Each finger of a cup gripper hangs on two pairs of flat links. In the outer pair one link lies above the other, with an open gap between them where beer and fingertips can get in. Fill that gap.

The links are 10 mm wide with 13.6 mm between their inner faces. Measure along them from the fixed pivot: a 4 mm pivot pin stands at 0 and the finger's pin at 55 mm. Two 3 mm steel pins cross the gap at 16 and 36 mm, pressed into both links, and are free for your use. The finger turns about its own pin and sweeps up to 7 mm from it.

The part swings with the links and carries no working load, but it gets wet and is wiped daily. Nothing may stick out beyond the links' edges. The gripper has two such fingers, so 800 are needed a year.

Acetal needs no coating, takes up almost no water and will not scratch the anodised links, so I mill the cover from a black block of it. At 800 a year a mould for such a plain shape is not needed.

It is 13.5 ±0.05 mm high, which leaves 0.05 to 0.15 mm of play in all, so no fingertip can get in between cover and links. Beer can still creep in there, as nothing seals the faces. The gap's full 13.6 mm would leave no play: a cover milled 0.1 mm over size would hold the links apart. The width is 9 mm, which sets it back 0.5 mm from the links' edges on both sides.

Along the link it runs from 8 to 44 mm. That leaves 6 mm to the surface of the fixed pivot pin. At the other end it stops 11 mm from the finger's pin, 4 mm outside the finger's sweep.

The two 3 mm pins pass through 3.1 mm holes. They keep the cover from turning or sliding, so it needs no screws, and the slack lets it drop over them during assembly. The upright corners are rounded 1 mm.

The model, in CadQuery:

```python
"""Link cover."""

import cadquery as cq

LINK_W = 10
LINK_Z = 6.8
COVER_PINS, COVER_SPAN = (16, 36), (8, 44)
COVER_PLAY = 0.05  # to each link; the height is 13.5 ±0.05
PIN_D = 3

cover = (
    cq.Workplane("XY", origin=(sum(COVER_SPAN) / 2, 0, 0))
    .box(COVER_SPAN[1] - COVER_SPAN[0], LINK_W - 1, 2 * (LINK_Z - COVER_PLAY))
    .edges("|Z")
    .fillet(1)
    .faces(">Z")
    .workplane(origin=(0, 0, 0))
    .pushPoints([(x, 0) for x in COVER_PINS])
    .hole(PIN_D + 0.1)
)

result = cover
```
